Three of these tie the two side beams of a cargo drone's frame together, which makes 6,000 a year, used outdoors in the wet. Measured from the member's middle, the beams' webs stand at x = ±159 mm with 72 mm clear between their flanges, and M6 screws come through them 28 mm above and below mid-height; two of them carry a roof plate on top, with M4 screws at x = ±39, ±97 and, on one of them, ±124, and a floor plate with the load hook below, on M5 screws at x = ±21, ±70 and ±118, while the third carries a battery guide on M4 screws at ±39 and ±97, all in rows 8.5 mm either side of the centreline. Each end takes up to 312 N m of bending from a rotor arm, and cables must pass through the middle.

Bending and two rows of screws both ask for wide flanges set far apart, so this is an I section, 71.6 mm high with flanges of 26 × 5 mm and a 2 mm web. Extruding 6061-T6 lets the section include two round ports, 28 mm from the middle, whose 5 mm bores are tapped M6 for 24 mm at each end. No end plates or welds are needed.

At the end moment the flanges carry 312,000 / 66.6 = 4.7 kN. Where two M5 holes leave 16 × 5 mm, that is about 60 MPa even if ports and web carry nothing, against a yield near 240 MPa. The 5 mm flanges also give the plate screws their thread. A 25 mm hole in the middle of the web passes the cables. Drilling both rows at every screw position makes all three members the same piece.

CAD program (FreeCAD, mm):

```python
"""Cross member."""

import math

import FreeCAD as App
import Part
from FreeCAD import Vector

BEAM_X = 163
BEAM_T = 4
CROSS_W, CROSS_H, CROSS_FLANGE, CROSS_WEB, PORT_BULB = 26, 71.6, 5, 2, 11
CROSS_L = 2 * (BEAM_X - BEAM_T)
CROSS_ROW, CROSS_WAY, PORT_DEPTH = 8.5, 25, 24  # screw rows in the flanges; cable way in the web
BOLT_ROW = 28
FLOOR_SCREW_X = (70, 118)
HOOK_SCREW_X = 21
ROOF_SCREW_X = (39, 97, 124)


def cross_section(x):
    """An I section with a screw port at each bolt row."""
    web, bulb, flange = CROSS_WEB / 2, PORT_BULB / 2, CROSS_W / 2
    top = CROSS_H / 2
    under = top - CROSS_FLANGE
    neck = BOLT_ROW - math.sqrt(bulb**2 - web**2)  # where the bulb meets the web
    mid = bulb * math.sqrt(0.5)
    edges = []
    for s in (1, -1):
        def p(y, z):
            return Vector(x, s * y, s * z)

        edges.append(Part.LineSegment(p(web, -neck), p(web, neck)).toShape())
        edges.append(Part.Arc(p(web, neck), p(mid, BOLT_ROW - mid), p(bulb, BOLT_ROW)).toShape())
        edges += Part.makePolygon([
            p(bulb, BOLT_ROW),
            p(bulb, under),
            p(flange, under),
            p(flange, top),
            p(-flange, top),
            p(-flange, under),
            p(-bulb, under),
            p(-bulb, BOLT_ROW),
        ]).Edges
        edges.append(Part.Arc(p(-bulb, BOLT_ROW), p(-mid, BOLT_ROW - mid), p(-web, neck)).toShape())
    return Part.Face(Part.Wire(edges))


CROSS_TAPS = [(s * x, row * CROSS_ROW, side, d) for side, d, places in ((-1, 5, (HOOK_SCREW_X, *FLOOR_SCREW_X)), (1, 4, ROOF_SCREW_X)) for x in places for s in (-1, 1) for row in (-1, 1)]

member = cross_section(-CROSS_L / 2).extrude(Vector(CROSS_L, 0, 0))
for b in (-1, 1):
    member = member.cut(Part.makeCylinder(2.5, CROSS_L, Vector(-CROSS_L / 2, 0, b * BOLT_ROW), Vector(1, 0, 0)))

holes = [Part.makeCylinder(CROSS_WAY / 2, CROSS_WEB, Vector(0, -CROSS_WEB / 2, 0), Vector(0, 1, 0))]
for a in (-1, 1):
    for b in (-1, 1):
        holes.append(Part.makeCylinder(3, PORT_DEPTH, Vector(a * CROSS_L / 2, 0, b * BOLT_ROW), Vector(-a, 0, 0)))
for x, y, side, d in CROSS_TAPS:
    z = side * (CROSS_H - CROSS_FLANGE) / 2 - CROSS_FLANGE / 2
    holes.append(Part.makeCylinder(d / 2, CROSS_FLANGE, Vector(x, y, z)))
member = member.cut(holes)

result = member
Part.show(result)
```
